Between limb and tube of a microscope, one slide gives the fine focus and carries the coarse focus.

Datum: optical axis, y rearwards; stage seat z = 0. All dovetails are 60 degrees.
- Limb: front face y = 47, z 36.5 to 125.5, lid on top. Its way takes a male dovetail 12 mm wide at the face and 5 deep; a gib there sets the play.
- A lever lifts the slide by ±0.9 mm through a hardened pin, 3 x 6 mm, whose foot is at (y 49.6, z 44.5). A spring 4 mm across and 20 long presses down from the lid at y = 49.
- Tube: male dovetail 12 mm wide at y = 35, 3 deep, with a 2 mm gib on the right under three M2 screws. Its rack is 6 mm wide and reaches y = 39.9. The head of a screw on the rack reaches y = 41.5 and lands on the slide's top, z = 124, as the tube's lower stop.
- Pinion axis: y 42.5, z 115.5, in 7 mm bushes.
- Load: tube, head and coarse focus, 20 N in all, taken on the optical axis.
- 300 a year.

The load hangs 47 mm in front of the limb's way, so length matters most. The rear dovetail runs from z = 44.5 to 124, 79.5 mm, and since the pin bears the load at y = 49.6, the couple on its ends is 20 x 49.6 / 79.5 = 12.5 N. At the top, 1.5 mm stays free under the lid for the 0.9 mm of lift.

I mill the slide from brass. Both dovetails run out at an end, so each pair of flanks is cut in one set-up and comes out parallel.

The body is 25 mm wide and 12 deep. The front way is 2.15 mm wider on the right for the gib, which still leaves 3.3 mm of wall at its screws. Behind it a channel 7.4 mm wide clears the rack.

The pinion's bore has only about 1 mm of metal in front and behind. The bushes are therefore bonded, since a press fit would bulge the ways. The spring's hole is 18.5 mm deep, and the pin sits in the foot of the dovetail, nearly in line below it.

The part in CadQuery (millimetres):

```python
"""Fine slide."""

from math import radians, tan
import cadquery as cq

FLANK = tan(radians(30))  # 60 degree dovetails
FILM = 0.002  # grease in the focusing slides, once their gibs are set
FINE_SPRING = (0.6, 4, 16, 27, 20)  # 15 N
MODULE = 0.4
TEETH = 15
BUSH_D = 7
PINION_R = MODULE * TEETH / 2
LIMB_Y = 47
LIMB_TOP = 125.5
VEE_W = 12
VEE_T = 5
LEVER_AT = (0, 59, 42.5)
NOSE_D = 4
SLIDE_W, SLIDE_Y, SLIDE_Z = 25, 35, (35, 124)
SPRING_Y, SPRING_L = 49, FINE_SPRING[4]
ANVIL_AT, ANVIL_D, ANVIL_L = (0, 49.6, LEVER_AT[2] + NOSE_D / 2), 3, 6
GIB_ROOM = 0.15
COARSE_AT = (0, 42.5, 115.5)
COARSE_GIB_T = 2
COARSE_GIB_SCREWS = [(8.6, 36.8, z) for z in (65, 93, 121)]
WAY_W = 12
WAY_T = 3
RACK_W = 6
RACK_TIP = COARSE_AT[1] - PINION_R + MODULE


def dovetail(width, root, depth, play=0, gib=0):
    """A section that is width across at y = root and widens for depth, with room for a gib on its right."""
    near, far = width / 2 + play, width / 2 + play + abs(depth) * FLANK
    return [(near + gib, root), (far + gib, root + depth), (-far, root + depth), (-near, root)]


bottom, top = SLIDE_Z
vee_bottom = LEVER_AT[2] + NOSE_D / 2

body = (
    cq.Workplane("YZ", origin=(-SLIDE_W / 2, 0, 0))
    .polyline([
        (SLIDE_Y, top),
        (SLIDE_Y, bottom + 18),
        (LIMB_Y - 1.6, bottom),
        (LIMB_Y - FILM, bottom),
        (LIMB_Y - FILM, top),
    ])
    .close()
    .extrude(SLIDE_W)
)
vee = (
    cq.Workplane("XY", origin=(0, 0, vee_bottom))
    .polyline(dovetail(VEE_W - 2 * FILM * FLANK, LIMB_Y - FILM, VEE_T + FILM))
    .close()
    .extrude(top - vee_bottom)
)
way = (
    cq.Workplane("XY", origin=(0, 0, bottom))
    .polyline(dovetail(WAY_W, SLIDE_Y, WAY_T + FILM, FILM, COARSE_GIB_T + GIB_ROOM))
    .close()
    .extrude(top - bottom)
)
gib_screws = (
    cq.Workplane("YZ")
    .pushPoints([(y, z) for _, y, z in COARSE_GIB_SCREWS])
    .circle(2 / 2)
    .extrude(SLIDE_W)
)
rack_room = (
    cq.Workplane("XY", origin=(0, SLIDE_Y, bottom))
    .box(RACK_W + 1.4, RACK_TIP + 0.2 - SLIDE_Y, top - bottom, centered=(True, False, False))
)
bush_hole = cq.Workplane("YZ", origin=COARSE_AT).circle(BUSH_D / 2).extrude(SLIDE_W / 2, both=True)
spring_hole = (
    cq.Workplane("XY", origin=(0, SPRING_Y, top))
    .circle(4.2 / 2)
    .extrude(-(SPRING_L - (LIMB_TOP - top)))
)
anvil_hole = cq.Workplane("XY", origin=ANVIL_AT).circle((ANVIL_D + 0.05) / 2).extrude(ANVIL_L)

result = (
    body.union(vee)
    .cut(way)
    .cut(gib_screws)
    .cut(rack_room)
    .cut(bush_hole)
    .cut(spring_hole)
    .cut(anvil_hole)
)
```
